A machine's pillars are bolted to the floor through steel feet. Each end of a foot needs a cover over its floor anchors and levelling screws. Datum: the foot's centre, on its top face.

- The foot measures 266 x 480 mm, with 40 mm corner radii. The cover should follow its outline.
- The pillar's face is at y = 150. Its weld may spread 8 mm from there.
- Hide two 26 mm anchor bores at (±85, 200) and two M16 levelling screws at (±35, 200). Nothing stands above the foot.
- Two M3 threads, 7 mm deep, wait at (±60, 174).
- It must come off for re-levelling, and leave nothing to catch a shoe or mop.
- Indoor hall, wet-mopped floor. No load but a footstep.
- 320 a year.

The cover only has to hide holes and survive a footstep, so it is flat S235 sheet, laser-cut and painted. At 3 mm it spans the 26 mm bores without support and is thick enough for M3 countersunk heads, which need about 1.7 mm. The heads therefore lie flush.

The outer edge repeats the foot's 266 mm width and 40 mm corners. The inner edge is a straight cut at y = 158, where the weld's reach ends, so the plate lies flat whatever the bead looks like. That leaves a piece 82 mm deep, which covers the anchor bores from y = 187 to 213 with room on both sides.

Turned by 180°, the same piece fits the foot's other end.

CAD program (build123d, mm):

```python
"""Foot trim."""

from functools import cache
from build123d import *

UP = (0, 0, 1)
SIDES = (-1, 1)
CLEAR = {3: 3.4, 4: 4.5, 5: 5.5, 6: 6.6, 8: 9, 10: 11, 12: 13.5, 16: 17.5}
PILLAR_D = 300
FOOT_W = 266
FOOT_L = 480
FOOT_R = 40
TRIM_T = 3
WELD_LAND = 8
TRIM_SCREWS = [(s * 60, 174) for s in SIDES]


def spots(way, points):
    """Places on a face that looks toward way: each has its z out of the face."""
    return [Plane(point, z_dir=way).location for point in points]


def level(z, points, way=UP):
    return spots(way, [(x, y, z) for x, y in points])


def polygon(points, radius=0, plane=Plane.XY):
    """A sketch through these corners, rounded to radius."""
    turn = sum(a[0] * b[1] - a[1] * b[0] for a, b in zip(points, [*points[1:], points[0]]))
    with BuildSketch(plane) as sketch:
        Polygon(*(points if turn > 0 else points[::-1]), align=None)
        if radius:
            fillet(sketch.vertices(), radius)
    return sketch.sketch


def rectangle(x0, x1, y0, y1, radius=0, plane=Plane.XY):
    return polygon([(x0, y0), (x1, y0), (x1, y1), (x0, y1)], radius, plane)


def block(x0, x1, y0, y1, z0, z1, radius=0, mode=Mode.ADD):
    extrude(rectangle(x0, x1, y0, y1, radius, Plane.XY.offset(z0)), z1 - z0, dir=UP, mode=mode)


def turned(profile, mode=Mode.ADD):
    """A profile of (diameter, z), revolved about z."""
    revolve(polygon([(d / 2, z) for d, z in profile], plane=Plane.XZ), Axis.Z, mode=mode)


@cache
def cutter(*profile):
    with BuildPart() as tool:
        turned([(0, profile[0][1]), *profile])
    return tool.part


def cut(places, *profile):
    with Locations(*places):
        add(cutter(*profile), mode=Mode.SUBTRACT)


def sink(places, d, depth):
    """Countersunk holes for ISO 10642 screws."""
    cut(places, (2.24 * d, 0), (CLEAR[d], (CLEAR[d] - 2.24 * d) / 2), (CLEAR[d], -depth), (0, -depth))


@cache
def make_foot_trim():
    with BuildPart() as trim:
        block(-FOOT_W / 2, FOOT_W / 2, 0, FOOT_L / 2, 0, TRIM_T, FOOT_R)
        block(-FOOT_W, FOOT_W, 0, PILLAR_D / 2 + WELD_LAND, 0, TRIM_T, mode=Mode.SUBTRACT)
        sink(level(TRIM_T, TRIM_SCREWS), 3, TRIM_T)
    return trim.part


result = make_foot_trim()
```
